Where a robot's cable harness leaves the turret for the shoulder, it must be held well out to the side. This part carries its clamp.

Datum: the middle of a level pad on the turret; x outward, y forward, z up, in mm.

- Pad: 23 along x and 91 along y, with M8 threads at (0, ±32).
- Clamp: a two-hole cable saddle for a 42 mm harness. It sits on an upright face at x = 118 that looks back toward the pad. Its M6 screws are at y = -26, z = 25 and z = 97, and are driven from the pad's side.
- The harness pulls with up to 100 N in any direction as the shoulder swings.
- Room: x to 150, y ±75, z to 130.
- Indoors, in public view.
- One per robot, 1,200 a year.

One level face and one upright face, 118 mm apart, call for an angle bent from a single sheet. I laser-cut it from 3 mm DC01 and fold it once by 90°.

The worst place is the line of the M8 screws, because an upward pull lifts the foot off the pad's edge. A pull of 100 N on the harness acts up to 114 mm from it, which is 11.4 N m. The foot is 100 mm wide there, less two 9 mm holes, so the stress is about 91 MPa, below the 140 MPa at which this steel may start to yield.

Two 9 mm holes take the M8 screws. The saddle's M6 screws need threads, and 3 mm of sheet holds too few turns. So the upright leg has two 8.7 mm holes for self-clinching nuts, pressed in from the outer side; the screws then draw them into the sheet. The lower hole's edge stays 13 mm clear of the bend, so folding does not distort it.

Black powder coat covers the cut edges.

CAD program (CadQuery, mm):

```python
"""Outrigger."""

import math
import cadquery as cq

SHEET, BEND_K = 3.04, 0.43
BEND_R = 4
CLEARANCE = {8: 9}
CLINCH = {6: (8.7, 11, 4)}  # self-clinching nuts: hole, body, height
SADDLE_SPAN = 72


def pair(x, y, dx, dy):
    return [(x - dx / 2, y - dy / 2), (x + dx / 2, y + dy / 2)]


# Sheet metal in the flat: fixing holes take M8 screws, and nuts are M6 clinch nuts
outline = [(-14, -50), (130, -50), (142, -62), (226, -62), (226, 0), (180, 50), (-14, 50)]
bend_x = 118
fixing = pair(0, 0, 0, 64)
nuts = pair(176, -26, SADDLE_SPAN, 0)

bend_allowance = math.radians(90) * (BEND_R + BEND_K * SHEET)
bend_centre = SHEET + BEND_R
start = bend_x - bend_allowance / 2
inner_x, outer_x = start + BEND_R, start + bend_centre
s = math.sqrt(0.5)


def upright(x, y):
    """Where a point of the flat beyond the bend lies, as (y, z)."""
    return y, x - (bend_x + bend_allowance / 2) + bend_centre


# Foot and bend
foot = (
    cq.Workplane("XZ")
    .moveTo(-14, 0)
    .lineTo(start, 0)
    .threePointArc((start + bend_centre * s, bend_centre * (1 - s)), (outer_x, bend_centre))
    .lineTo(inner_x, bend_centre)
    .threePointArc((start + BEND_R * s, bend_centre - BEND_R * s), (start, SHEET))
    .lineTo(-14, SHEET)
    .close()
    .extrude(50, both=True)
    .edges("|Z and <X")
    .fillet(4)
)

# Upright leg
wall = cq.Workplane("YZ", origin=(inner_x, 0, 0))
leg = (
    wall.polyline([(-50, bend_centre), *[upright(*p) for p in outline[1:-1]], (50, bend_centre)])
    .close()
    .extrude(SHEET)
    .edges("|X and (not <Z)")
    .fillet(4)
)

# Holes
fixing_holes = cq.Workplane("XY").pushPoints(fixing).circle(CLEARANCE[8] / 2).extrude(SHEET)
nut_holes = (
    cq.Workplane("YZ", origin=(inner_x, 0, 0))
    .pushPoints([upright(*p) for p in nuts])
    .circle(CLINCH[6][0] / 2)
    .extrude(SHEET)
)

result = foot.union(leg).cut(fixing_holes).cut(nut_holes)
```
